Where a servo's lead leaves its case, the wires need protection from bending and pulling.

- The lead is a flat ribbon of three wires, each 1.3 mm across, 3.9 mm in all. It is threaded through before soldering.
- The case wall is 0.8 mm thick. Its opening is 5.25 x 2.65 mm with round ends, and splits along its long middle line when the case opens.
- Inside, a circuit board begins 1.8 mm behind the wall's outer face.
- A pull on the lead must not reach the solder joints.
- The inside of the case is greased, and the model vibrates.
- 30,000 a year.

The opening splits, so the piece can be wider on both sides of the wall than in it, and the case closes round its neck. Rubber suits both the grip and the bending; nitrile rubber also stands the grease.

The neck is 5.5 x 2.9 mm, 0.25 mm more than the opening each way. Above and below the wires it has 0.8 mm of rubber, which the closing case squeezes by about 16% onto the lead.

Behind the wall, a flange 4.3 mm high catches above and below the opening and takes a pull, with the lead bonded into the rubber. It ends 1.65 mm behind the outer face, just short of the board.

Outside, the body tapers from 6.8 x 4.4 mm to 5.5 x 2.9 mm over 8.9 mm. It grows softer toward its end, so the wires bend over a length and not at the wall's edge.

CAD program (build123d, mm):

```python
"""Grommet. The origin is the middle of the lead, in the outer face of the case."""

from build123d import *

LENGTH = 23
WALL = 0.8
LIP_PLAY = 0.05
WIRE_D, GROMMET_END_Y = 1.3, 20.4
NECK_W, NECK_H = 3 * WIRE_D + 2 * WALL, WIRE_D + 2 * WALL
BOOT_W, BOOT_H, FLANGE_H, GROMMET_R = 6.8, 4.4, 4.3, 1.2

across = lambda y: Plane.XZ.offset(-y)
with BuildPart() as grommet:
    with BuildSketch(across(0)):
        RectangleRounded(BOOT_W, BOOT_H, GROMMET_R)
    with BuildSketch(across(GROMMET_END_Y - LENGTH / 2)):
        RectangleRounded(NECK_W, NECK_H, GROMMET_R)
    loft()
    with BuildSketch(across(0)):  # neck
        SlotOverall(NECK_W, NECK_H)
    extrude(amount=WALL + LIP_PLAY)
    with BuildSketch(across(-WALL - LIP_PLAY)):  # inner flange
        RectangleRounded(NECK_W, FLANGE_H, GROMMET_R)
    extrude(amount=WALL)
    with BuildSketch(across(0)):
        SlotOverall(3 * WIRE_D, WIRE_D)
    extrude(amount=GROMMET_END_Y, both=True, mode=Mode.SUBTRACT)

result = grommet.part
```
